Uncut tubes, 2 to 3 mm thick, pass through a splice closure and need a place to coil, at no less than 30 mm radius. This container sits on the front of the organiser and must come off with a firm pull, without tools. Heights are from the lower end of its room. Its floor lies 25.5 mm above the face of the back plate, whose edges are at ±92 mm. Beyond them a 2 mm plastic floor has holes 3.6 mm wide and 6.6 mm high, centred at ±101.4 mm, at heights of 48 and 186 mm. A 1.5 mm lid, 173 mm wide, covers heights 18 to 171 mm and has two 4.6 mm pegs at ±13.5 mm, 123.5 mm up. A 25 mm strap, 1.5 mm thick, crosses the lid lengthwise. A short spare strap, 30 mm wide and equally thick, is stowed crosswise in the container, 184 mm up. The dome's inner wall is at 123 mm radius, about an axis 42.5 mm behind the container's floor. Yearly need: 4,000.

The coils need a core, so a round mandrel of 36 mm radius stands in the middle; with draft it is still over 35 mm at the top. The tray around it is 212 x 228 mm with walls 28 mm high. Those walls stand in at 94 mm, where their top edge is about 118 mm from the axis and clears the dome by some 5 mm.

I mould it in ABS in a straight pull. Four side tabs and two end tabs keep the tubes in, each with a window below for the mould. The lower end tab stands higher, so the lid slips under it, and it has a slot for the strap. Two sockets inside the mandrel take the lid's pegs.

Four legs stand on the plastic floor, each with a 0.7 mm barb through its hole. The barbs have sloping backs, so a pull frees them. Blades through slots in the basket's floor form them in the mould.

The model, in FreeCAD:

```python
"""Basket, lying on its back: y is the height from its lower end, z runs out from the underside of its floor.

Names that end in _z give heights from the closure's lower end.
"""

from math import cos, hypot, radians, tan

import FreeCAD as App
import Part
from FreeCAD import Vector

draft = 0.6  # on most moulded walls
wall = 2  # of the organiser's mouldings
width = 212
block_z, block_h = 308, 152
drum_h = 25.5
seats = 6
seat_pitch = 11.5
plate_z, plate_h = block_z + block_h, seats * seat_pitch
hook_x, hook_y, hook_w, hook_barb = 99.6, 22, 6, 0.7  # holes for the basket's hooks
island_x, island_y, island_hole_y = 13.5, 39, 13.5
basket_z, basket_l, basket_h, basket_x = 434, 228, 28, 94
basket_notch, basket_tab_y, basket_tab_t, mandrel_r = 68, 71, 3.2, 36
lid_z, lid_t = 610, 1.5
tape = 1.5
strap_w = 25
spare_z = 618


def mirrored(rows):
    """Tabs of the right side, and their twins on the left."""
    return rows + [(-x0, y0, -x1, y1, *rest) for x0, y0, x1, y1, *rest in rows]


def inset(height):
    """How far a drafted wall leans in over a height."""
    return height * tan(radians(draft))


def polygon(points):
    return Part.makePolygon(points + points[:1])


def prism(plan, height):
    return Part.Face(plan).extrude(Vector(0, 0, height))


def centred_box(x, y, length, width, height):
    return Part.makeBox(length, width, height, Vector(x - length / 2, y - width / 2, 0))


def rounded_plate(x, y, length, width):
    """A piece of floor with rounded corners."""
    plate = centred_box(x, y, length, width, wall)
    return plate.makeFillet(3, [e for e in plate.Edges if abs(e.Vertexes[0].Z - e.Vertexes[1].Z) > wall / 2])


def drafted_block(x, y, length, width, start, end):
    """A block that narrows from the height start to the height end."""
    sections = []
    for z, lean in ((start, 0), (end, inset(abs(end - start)))):
        dx, dy = length / 2 - lean, width / 2 - lean
        sections.append(polygon([Vector(x + i * dx, y + j * dy, z) for i, j in ((-1, -1), (1, -1), (1, 1), (-1, 1))]))
    return Part.makeLoft(sections, True, True)


def pocket(x, length, width, floor, top):
    """The room under an opening at the top, drafted toward its floor."""
    return drafted_block(x, 0, length, width, top, floor)


def fence_plan(points, radius, half, z):
    """The round-ended outline of a fence, half its thickness to each side of the path."""
    points = [Vector(x, y, z) for x, y in points]
    ways = [(b - a).normalize() for a, b in zip(points, points[1:])]
    path = [(points[0], ways[0])]
    for corner, into, out in zip(points[1:], ways, ways[1:]):
        turn = into.getAngle(out) / 2
        middle = corner + (out - into).normalize() * (radius / cos(turn) - radius)
        path += [
            (corner - into * (radius * tan(turn)), into),
            (middle, (into + out).normalize()),
            (corner + out * (radius * tan(turn)), out),
        ]
    path.append((points[-1], ways[-1]))
    left = [p + Vector(-way.y, way.x, 0) * half for p, way in path]
    right = [p - Vector(-way.y, way.x, 0) * half for p, way in path]
    outline = left + [points[-1] + ways[-1] * half] + right[::-1] + [points[0] - ways[0] * half, left[0]]
    edges = []
    for i in range(0, len(outline) - 1, 3):  # straights and arcs take turns
        a, b, c, d = outline[i : i + 4]
        edges += [Part.LineSegment(a, b).toShape(), Part.Arc(b, c, d).toShape()]
    return Part.Wire(edges)


def fence(points, radius, thick, height):
    """A drafted wall through points, with rounded corners."""
    foot = fence_plan(points, radius, thick / 2, 0)
    top = fence_plan(points, radius, thick / 2 - inset(height), height)
    return Part.makeLoft([foot, top], True, True)


def tube(r, thick, height):
    slope = inset(height)
    return Part.makeCone(r, r - slope, height).cut(Part.makeCone(r - thick, r - thick + slope, height))


def tab_plan(row, root, grow, z=0):
    """A row of x0, y0 on a wall, x1, y1, width, kind: a round-ended "tab", or a whole "bar" to another wall."""
    x0, y0, x1, y1, w, kind = row
    length, w = hypot(x1 - x0, y1 - y0), w + 2 * grow
    end = length + grow - w / 2 if kind == "tab" else length + root
    along = Vector(x1 - x0, y1 - y0, 0).normalize()
    across = Vector(-along.y, along.x, 0)
    a, b, tip, c, d = [
        Vector(x0, y0, z) + along * u + across * v
        for u, v in ((-root, -w / 2), (end, -w / 2), (end + w / 2, 0), (end, w / 2), (-root, w / 2))
    ]
    far = Part.Arc(b, tip, c) if kind == "tab" else Part.LineSegment(b, c)
    sides = [Part.LineSegment(a, b), far, Part.LineSegment(c, d), Part.LineSegment(d, a)]
    return Part.Wire([side.toShape() for side in sides])


def tabs(rows, under, top):
    """Tabs that keep the tubes in, and the bar of the strap's loop."""
    return [prism(tab_plan(row, 1, 0, under), top - under) for row in rows]


def windows(rows, under):
    """The shut-off windows through which the mould reaches the tabs' undersides."""
    grow = 0.5 - inset(under)
    return [Part.makeLoft([tab_plan(row, 0.5, 0.5), tab_plan(row, grow, grow, under)], True, True) for row in rows]


basket_tabs = mirrored([(basket_x - 1, basket_l / 2 + s * basket_tab_y, 60, basket_l / 2 + s * basket_tab_y, 14, "tab") for s in (1, -1)])
tie_loop = [(0, spare_z - basket_z - 16, 0, spare_z - basket_z + 16, 6, "bar")]  # holds the short strap
lid_pegs = [(x, -island_y - island_hole_y) for x in (island_x, -island_x)]
end_tabs = ((0, 1, lid_t + 2 * tape + 3), (basket_l, -1, lid_t + tape))  # wall, way in, rise over the rim


def end_tab_plan(y, way, grow, z=0, lean=0):
    """The outline of an end tab, with all its sides moved in by lean."""
    slant = 7 / (23 + grow)
    near, far = lean, 23 + grow - lean
    x0, x1 = [28 + grow - slant * v - lean * hypot(1, slant) for v in (near, far)]
    y0, y1 = [y + way * (1.5 + v) for v in (near, far)]
    return polygon([Vector(x0, y0, z), Vector(x1, y1, z), Vector(-x1, y1, z), Vector(-x0, y0, z)])


def end_window(y, way, height):
    return Part.makeLoft([end_tab_plan(y, way, 0.6), end_tab_plan(y, way, 0.6, height, inset(height))], True, True)


def basket_windows():
    return (
        windows(basket_tabs, basket_h - basket_tab_t)
        + windows(tie_loop, wall + tape)
        + [end_window(y, way, basket_h + rise - wall) for y, way, rise in end_tabs]
    )


hook_places = [(s * hook_x, plate_z + k * plate_h + hook_y - basket_z, 90 - 90 * s) for s in (1, -1) for k in (0, 2)]


def basket_hook():
    """A leg that stands on the plastic floor behind the basket, with a barb through it; a firm pull frees it."""
    profile = [(0.4, 0), (0.1, -drum_h), (-hook_barb, -drum_h - 0.6), (-hook_barb, -drum_h - 1), (0.6, -drum_h - 4), (2.1, -drum_h - 4), (2.4, 0)]
    barb = Part.Face(polygon([Vector(x, -hook_w / 2, z) for x, z in profile])).extrude(Vector(0, hook_w, 0))
    return pocket(1.6, 2.2, hook_w + 3, wall - drum_h, 0).fuse(barb)


# the side walls fall toward the corners
fall = Part.Face(polygon([Vector(0, 0, 5), Vector(0, 26, basket_h), Vector(0, 0, basket_h)])).extrude(Vector(width, 0, 0))
side_wall = fence([(basket_x, (basket_l - basket_notch) / 2 - 1), (basket_x, 24), (width / 2 - 2, 3)], 40, 2.2, basket_h).cut(fall)
end_wall = fence([(62, 10), (46, 1.2), (-46, 1.2), (-62, 10)], 35, 2.2, basket_h)
walls = [side_wall, side_wall.mirror(Vector(0, 0, 0), Vector(1, 0, 0)), end_wall]
walls += [w.mirror(Vector(0, basket_l / 2, 0), Vector(0, 1, 0)) for w in walls]

basket = rounded_plate(0, basket_l / 2, width, basket_l)
openings = [rounded_plate(x, basket_l / 2, 56, basket_notch) for x in (-width / 2, width / 2)]
for x, y, length in ((basket_x + 4.5, 69, 13), (basket_x + 4.5, 55, 5), (basket_x + 8, 88, 11)):  # the longest lie over the hooks' barbs
    openings += [centred_box(i * x, basket_l / 2 + j * y, 3, length, wall) for i in (-1, 1) for j in (-1, 1)]
basket = basket.cut(openings)

for y, way, rise in end_tabs:
    walls.append(drafted_block(0, y + way * 1.2, 56, 2.2, 0, basket_h + rise))
basket = basket.multiFuse(walls).removeSplitter()
for window in basket_windows():
    basket = basket.cut(window)

additions = tabs(basket_tabs, basket_h - basket_tab_t, basket_h) + tabs(tie_loop, wall + tape, 2 * wall + tape)
for y in (-17.3, 17.3):
    additions.append(centred_box(0, spare_z - basket_z + y, 6, wall, 2 * wall + tape))
for y, way, rise in end_tabs:
    additions.append(prism(end_tab_plan(y - way, way, 0, basket_h + rise - wall), wall))
basket = basket.multiFuse(additions).removeSplitter()

# the strap passes under the lower tab
basket = basket.cut(pocket(0, strap_w + 0.5, 10, basket_h + lid_t, basket_h + 10))

# keeps the coils to their bend radius
additions = [tube(mandrel_r, 2.2, basket_h).translated(Vector(0, basket_l / 2, 0))]
for x, y in lid_pegs:  # sockets for the lid's pegs, inside the mandrel
    additions.append(tube(4.7, 2.6, basket_h).translated(Vector(x, lid_z - basket_z + y, 0)))
for x, y, angle in hook_places:
    additions.append(basket_hook().rotated(Vector(0, 0, 0), Vector(0, 0, 1), angle).translated(Vector(x, y, 0)))
basket = basket.multiFuse(additions).removeSplitter()

result = basket
Part.show(result)
```
